Behind the suction mouth of a robot vacuum, something must wipe the floor and stop dirt that the roller throws backward.

Frame: roller's axis above the floor at y 0, z 0 on the floor, robot driving toward -y, mm.
- Mouth: 157 long, rear edge at y 16.5, in a guard whose underside is flat at z 5.5 for at least 6 behind that edge.
- Roller: 39.6 diameter, axis at z 19.3; must not be touched.
- The guard can settle 0.7 closer to the floor until its skids touch. It hangs from a hinge ahead of the mouth, and its weight, with roller and motor, presses down at the mouth's rear edge with less than 2 N.
- 0.3 m/s over tiles, joints and rugs; wet dust and grit.
- Must not scratch floors or lift the guard.
- One per robot, 60,000 a year.

The lip has to bend by 0.7 mm when the guard settles, without carrying it, so it is rubber. Its section is the same over the whole length, which makes it an extruded profile cut to 157 mm; no mould is needed.

The section is an L. A foot 6 mm wide and 1.2 mm thick gives a flat face to glue under the guard, flush with the mouth's edge. From it the lip reaches down to the floor, leaning 18° backward, the way the floor drags its tip. It is 0.6 mm thick from foot to tip, so it bends easily and follows tile joints.

The front face continues the mouth's rear edge, so dirt flicked backward hits it and is turned down, onto the floor ahead of the lip, which keeps it under the mouth for the suction. At its nearest point it stays about 1.7 mm clear of the roller.

The thin lip doesn't lift the guard: to sink 0.7 mm, its 4.5 mm length must tilt from 18° to 37°, which takes about 0.5 N in rubber of 50 Shore A (2.5 MPa) against the guard's 2 N at most. A sturdier lip, tapering from 1.7 mm at the root to 0.8 mm at the tip, would take about 5 N and lift it. Leaning toward the roller, the lip would turn the flicked dirt up, but the floor drags the tip backward, against that lean.

The part in build123d (millimetres):

```python
"""Squeegee. It wipes the floor behind the mouth, and stops what the roller flicks back.

Drawn as a section: x here is the brief's y, y is the height above the floor, and z runs along the mouth from one end."""

from math import hypot
from build123d import *

ROLLER_X = (-82, 74)


def outline(*corners):
    """A face through corners (x, y) or (x, y, radius)."""
    face = Face(Wire.make_polygon([c[:2] for c in corners]))
    for c in corners:
        if len(c) > 2 and c[2]:
            face = face.fillet_2d(c[2], [min(face.vertices(), key=lambda v: hypot(v.X - c[0], v.Y - c[1]))])
    return face if face.normal_at().Z > 0 else -face


def pad(sketch, z0, z1, draft=1.0):
    """The sketch at z0, extruded to z1 and narrowing by draft on the way; a negative draft widens it."""
    solids = []
    for face in sketch.faces():
        solid = Solid.extrude(Pos(0, 0, z0) * face, (0, 0, z1 - z0))
        sides = [f for f in solid.faces() if abs(f.normal_at().Z) < 0.5]
        solids.append(solid.draft(sides, Plane((0, 0, z0), z_dir=(0, 0, z1 - z0)), draft) if draft else solid)
    return solids[0] if len(solids) == 1 else Compound(solids)


def join(*solids):
    add([s for shape in solids for s in shape.solids()])


GUARD_Z = 5.5
MOUTH = (ROLLER_X[0] - 0.5, ROLLER_X[1] + 0.5, -16.5, 16.5)

y = MOUTH[3]
with BuildPart() as lip:
    # the lip is 0.6 thick and leans 18 degrees backward, so that it bends under the guard's weight
    join(pad(outline((y, GUARD_Z), (y + 6, GUARD_Z), (y + 6, GUARD_Z - 1.2), (y + 0.63, GUARD_Z - 1.2), (y + 2.03, 0), (y + 1.4, 0), (y, GUARD_Z - 1.2)), 0, MOUTH[1] - MOUTH[0], 0))

result = lip.part
```
